This fitting joins a PTFE tube of 3 mm outside diameter to a seat and leads 0.8 mm solder wire through. Each robot has two, so 400 a year.

Measure from the seat's outer face. The first seat is a 1.5 mm sheet with a 6.2 mm hole; a thin M6 nut, 3 mm thick, goes on behind. The second is a 6 mm wall with an M6 thread right through it, opening into a pocket. In that pocket the wire runs over a small drum, whose top lies 14.5 mm below the outer face; the wire should be guided almost up to it.

Wire runs in either direction: into the tube at the first seat, out of it at the second. At the first seat it comes off a reel behind the sheet, at 34 to 44 degrees to the fitting's axis. It must not scrape or snag. The pull is a few newtons, at room temperature with some flux dust. One design has to serve both places.

Everything here is round and on one axis, so it is turned from brass C360, which cuts cleanly and is kind to soft solder.

A 9 mm collar, 4 mm thick, bears on the seat. Below it comes a 1.5 mm undercut and then M6 thread to 7.3 mm. In the sheet the undercut fills the hole's depth and the nut finds full thread. In the wall 4.5 mm of thread engages.

Past the thread a slim nose runs on to 13 mm, so its tip stands 1.5 mm from the drum's top. It tapers from 4 to 2.4 mm.

The bore is 1.5 mm, nearly twice the wire, so a slight bend passes. At the nose's tip it opens in a polished 0.4 mm radius, because wire coming off the reel at up to 44 degrees would scrape over a sharp edge. The tip's 0.45 mm wall has just enough room for it. The full bore ends where the radius begins, at 12.6 mm, and so guides the wire to within 1.9 mm of the drum's top. On the tube's side an M3 thread, 6 mm deep, cuts into the PTFE as the tube is screwed in. That holds it without a ferrule or clip.

The part in CadQuery (millimetres):

```python
"""Wire guide."""

import cadquery as cq

GUIDE_H = 11
M, PITCH = 3, 0.5
THREAD_DEPTH = 6
TIP_R = 0.4

# A blind thread, with the tap drill three pitches deeper.
core = M - PITCH
reach = THREAD_DEPTH + 3 * PITCH

body = (
    cq.Workplane("XZ")
    .moveTo(0.75, GUIDE_H)
    .lineTo(0.75, -13 + TIP_R)
    .tangentArcPoint((0.75 + TIP_R, -13), relative=False)  # the reel's wire bends over the tip's polished radius
    .lineTo(1.2, -13)
    .lineTo(2, -10)
    .lineTo(2, -8)
    .lineTo(2.35, -8)
    .lineTo(3, -7.3)
    .lineTo(3, -1.5)
    .lineTo(2.3, -1.5)
    .lineTo(2.3, 0)
    .lineTo(4.5, 0)
    .lineTo(4.5, 4)
    .lineTo(3, 4)
    .lineTo(3, 10.5)
    .lineTo(2.5, GUIDE_H)
    .close()
    .revolve(360, (0, 0, 0), (0, 1, 0))
)

# the PTFE tube screws in
thread = cq.Workplane("XY", origin=(0, 0, GUIDE_H)).circle(M / 2).extrude(-THREAD_DEPTH)
tap_drill = (
    cq.Workplane("XZ", origin=(0, 0, GUIDE_H))
    .moveTo(0, 0)
    .lineTo(core / 2, 0)
    .lineTo(core / 2, -reach)
    .lineTo(0, -reach - 0.3 * core)
    .close()
    .revolve(360, (0, 0, 0), (0, 1, 0))
)

result = body.cut(thread).cut(tap_drill)
```
